This lid closes the port end of a sensor head's round housing against 30 bar and turns with it on a fixed 25 mm axle. The housing is 212 mm outside; its 202.6 mm mouth is 11 mm deep, then narrows over 2.2 mm to a 201 mm bore, which seals. Four radial M4 screws enter 7 mm from its end, at 45° to the heading. The axle needs two 25 x 35 x 6 mm shaft seals and, inboard of them, a flanged bush whose body is 30 mm outside and 14.5 mm long. A 26 x 44 mm thrust washer stands 15.15 mm outboard of the housing's end. As (forward, up) from the axle, the inside carries a board on M3 at (±36, 33) and (±36, 75), an angle reader on M3 at (±11, -33), and ballast on M5 at (-28.5, -65.7) and (-69.6, -16.6); the outside takes a cover on M4 at (92, 0), (-47, 0) and (-82, 0). 300 a year.

The sea pushes with 3 x 31,700 = 95 kN. A 4 mm flange passes that straight to the housing's end, so the screws carry none of it. The lid is turned from a 6061-T6 disc and anodised.

The plate is 16 mm thick, enough for blind threads on both faces. The axle's bore weakens its middle, where bending is worst. A raised ring outside makes it 22 mm there. Under the same moment that would leave (16/22)² = 53% of the plain plate's bending stress, but the stiffer ring draws more moment: reckoned as a stepped plate resting on its edge, without boss or rim, about three quarters remain.

A rim reaches 26 mm into the housing and holds one 3.5 mm O-ring. Its first part is 202.5 mm across and fills the mouth; the rest is 200.9 mm.

The 44 mm boss stands 11 mm proud and ends 0.15 mm from the thrust washer, which locates the head from outside while the lid bows under pressure. Seals sit in a 35 mm pocket 12 mm deep, the bush behind them in a 30 mm seat. All are bored in one chucking, so the seal lips run true to the axle.

The part in FreeCAD (millimetres):

```python
"""Port lid. The origin is on the axle's line, at the flange's outer face, 4 mm outboard of the housing's end; x runs forward, y up, z inboard."""

import math
import FreeCAD as App
import Part
from FreeCAD import Vector

SIDES = (-1, 1)
SPIGOT_PLAY = 0.1
COARSE = {3: 0.5, 4: 0.7, 5: 0.8, 6: 1.0, 8: 1.25}  # ISO 261 pitches
INBOARD = Vector(0, 0, 1)


def cos(degrees):
    return math.cos(math.radians(degrees))


def sin(degrees):
    return math.sin(math.radians(degrees))


BIG_GLAND = (2.85, 4.15)  # depth and width of a static O-ring gland: about 20% squeeze, filled to 85% at most
EASED = 1.6
RAMP_L = 2.2


def lead_in(d, z, along, wider):
    """Two corners of the 20 degree slope over which an O-ring slides: at the end z, and on the diameter d."""
    return [(d + wider * 0.7 * abs(along), z), (d, z + along)]


def ramp(d, z, way):
    """Two corners of the 20 degree ramp that leaves the eased diameter at z and runs that way to the sealing diameter d."""
    return [(d + EASED, z), (d, z + way * RAMP_L)]


def gland(seal, d, z):
    """Four corners of an O-ring's groove, cut into the sealing surface from z on."""
    depth, width = seal
    bottom = DRUM_SEAT - 2 * depth
    return [(d, z), (bottom, z), (bottom, z + width), (d, z + width)]


def turn(corners):
    """Revolves a half section through (diameter, z) corners about z."""
    points = [Vector(d / 2, 0, z) for d, z in corners]
    section = Part.Face(Part.makePolygon(points + points[:1]))
    return section.revolve(Vector(0, 0, 0), Vector(0, 0, 1), 360)


def rims(shape, corners):
    """The circular edges at these (diameter, z) corners."""
    return [e for e in shape.Edges if isinstance(e.Curve, Part.Circle)
            and any(abs(e.Curve.Radius - d / 2) < 1e-4 and abs(e.Curve.Center.z - z) < 1e-4 for d, z in corners)]


def tapped(place, way, d, depth, proud=2.5):
    """A blind thread for a screw that goes in by depth along way; it is tapped and drilled further, and ends in the drill's point."""
    pitch = COARSE[d]
    thread = round(depth + 1.6 * pitch, 1)
    drill_d = round(d - pitch, 1)
    drill_depth = round(thread + 1.7 * pitch, 1)
    tap = Part.makeCylinder(d / 2, proud + thread, place - way * proud, way)
    drill = Part.makeCylinder(drill_d / 2, drill_depth, place, way)
    point = Part.makeCone(drill_d / 2, 0, 0.3 * drill_d, place + way * drill_depth, way)
    return tap.multiFuse([drill, point]).removeSplitter()


PLATE_T = 16
DIAGONALS = (45, 135, 225, 315)
DRUM_D = 212
DRUM_SEAT = 201
LID_FLANGE, LID_PLUG, LID_RIM_D, LID_RAMP, LID_SEAL_Z, LID_BOSS = 4, 30, 188, 14.5, 20, (44, 11)
LID_SWELL = (64, 80, 6)  # stiffens the lid round its bore
ROTARY_SEAL_D, ROTARY_SEAL_W = 35, 6
HEAD_BUSH_D = 30
SHELL_SCREW_X = (92, -47, -82)
LID_SCREW_Z = 11
DRUM_MOUTH = DRUM_SEAT + EASED
HEAD_BOARD_HOLES = (72, 42)
HEAD_BOARD_Y = 54
ENCODER_Y, ENCODER_HOLES = -33, (-11, 11)
TRIM_HOLES = ((-64, -32), (-64, 32))
HEAD_TRIM_TURN = App.Rotation(Vector(0, 0, 1), 40)

SPIGOT_D = DRUM_SEAT - SPIGOT_PLAY
SEAL_FLOOR = 2 * ROTARY_SEAL_W - LID_BOSS[1]
LID = [
    (LID_BOSS[0], -LID_BOSS[1]), (LID_BOSS[0], -LID_SWELL[2]), (LID_SWELL[0], -LID_SWELL[2]), (LID_SWELL[1], 0),
    (DRUM_D, 0), (DRUM_D, LID_FLANGE), (DRUM_MOUTH - SPIGOT_PLAY, LID_FLANGE), *ramp(SPIGOT_D, LID_RAMP, 1),
    *gland(BIG_GLAND, SPIGOT_D, LID_SEAL_Z), *lead_in(SPIGOT_D, LID_PLUG, -2, -1)[::-1],
    (LID_RIM_D, LID_PLUG), (LID_RIM_D, PLATE_T), (HEAD_BUSH_D, PLATE_T), (HEAD_BUSH_D, SEAL_FLOOR),
    (ROTARY_SEAL_D, SEAL_FLOOR), *lead_in(ROTARY_SEAL_D, -LID_BOSS[1], 1, 1)[::-1]]
LID_BEVELS = [(LID_BOSS[0], -LID_BOSS[1]), (DRUM_D, 0), (LID_RIM_D, LID_PLUG), (HEAD_BUSH_D, PLATE_T)]

HEAD_STANDOFFS = [Vector(a * HEAD_BOARD_HOLES[0] / 2, HEAD_BOARD_Y + b * HEAD_BOARD_HOLES[1] / 2, PLATE_T) for a in SIDES for b in SIDES]
ENCODER_SCREWS = [Vector(x, ENCODER_Y, PLATE_T) for x in ENCODER_HOLES]
HEAD_TRIM_SCREWS = [HEAD_TRIM_TURN.multVec(Vector(x, y, PLATE_T)) for x, y in TRIM_HOLES]
LID_INSIDE = [
    *(tapped(place, -INBOARD, 3, 6) for place in HEAD_STANDOFFS),
    *(tapped(place, -INBOARD, 3, 6) for place in ENCODER_SCREWS),
    *(tapped(place, -INBOARD, 5, 7) for place in HEAD_TRIM_SCREWS)]

LID_OUTSIDE = []
for angle in DIAGONALS:
    outward = Vector(cos(angle), sin(angle), 0)
    LID_OUTSIDE.append(tapped(outward * (DRUM_MOUTH / 2) + Vector(0, 0, LID_SCREW_Z), -outward, 4, 7.5))
for x in SHELL_SCREW_X:
    LID_OUTSIDE.append(tapped(Vector(x, 0, 0), INBOARD, 4, 8.5))

lid = turn(LID)
lid = lid.makeChamfer(0.5, rims(lid, LID_BEVELS))
lid = lid.makeFillet(2, rims(lid, [(LID_RIM_D, PLATE_T)]))
for hole in LID_INSIDE + LID_OUTSIDE:
    lid = lid.cut(hole)

result = lid
Part.show(result)
```
